- Carries hot refrigerant vapour from a compressor to a condenser.
- Datum: centre of the compressor stub's top end; x right, y to the rear, z up.
- Stub: points up, bore 6.44; the tube enters 8 mm.
- Condenser inlet: at x 90, y 0, z 74.5, facing left, bore 6.44; the tube enters 8 mm.
- The compressor rocks on rubber mounts at every start and stop, while the condenser is fixed.
- Room: roof at z 145, rear wall 24 behind the datum, front wall at y -190. An insulated suction pipe fills x 68 to 94 between y -167 and -71, up to z 123.
- Runs at about 12 bar, at most 16 bar; tested at 25 bar.
- Both joints must stay gas-tight for good.
- 300 a year.

A direct tube would be only about 175 mm long and would pass every rock of the compressor into its brazed ends. I make the path long instead: up 133 mm, forward 144 mm, 45 mm across, down, back and into the condenser. That gives about 540 mm of tube to share the movement, and it passes left of the suction pipe and then behind it, under the roof.

Soft copper tube of 6.35 × 0.75 mm fits the 6.44 mm sockets with 0.09 mm for the braze. At 25 bar its wall sees 2.5 × 4.85 / (2 × 0.75) = 8 MPa.

All five bends are 90° at a radius of 12.5 mm, about two diameters, so one set of bending tools makes them. The shortest straight between two bends is 20 mm, which the bender can grip. Both ends are straight for far more than the 8 mm that enters the socket.

The model, in build123d:

```python
"""Discharge tube, in the whole machine's coordinates: the datum lies at x -80, y 554, z 185, and the axes point the same way."""

from build123d import *

LINE_D = 6.35
TUBE_WALL = 0.75
LINE_R = 12.5
SOCKET = 8
PASSES = 6
CORE_X, CORE_Y, CORE_Z = 22, 554, 197
PASS_Z = [CORE_Z + (i - (PASSES - 1) / 2) * 2 * LINE_R for i in range(PASSES)]
MOUTH_X = CORE_X - 12
STUB_Z = 185
DISCHARGE_X = -80
SWING_X, SWING_Y, SWING_Z = -35, 410, 310  # a loop in the discharge tube lets the compressor rock on its grommets
DISCHARGE = [(DISCHARGE_X, CORE_Y, STUB_Z - SOCKET), (DISCHARGE_X, CORE_Y, SWING_Z), (DISCHARGE_X, SWING_Y, SWING_Z), (SWING_X, SWING_Y, SWING_Z),
             (SWING_X, SWING_Y, PASS_Z[-1]), (SWING_X, CORE_Y, PASS_Z[-1]), (MOUTH_X + SOCKET, CORE_Y, PASS_Z[-1])]


def centre_line(points, radius=LINE_R):
    with BuildLine() as line:
        FilletPolyline(points, radius=radius)
    return line.wire()


path = centre_line(DISCHARGE)
d = LINE_D
wall = TUBE_WALL

with BuildPart() as part:
    with BuildSketch(Plane(path @ 0, z_dir=path % 0)):
        Circle(d / 2)
        if wall:
            Circle(d / 2 - wall, mode=Mode.SUBTRACT)
    sweep(path=path)

result = part.part
```
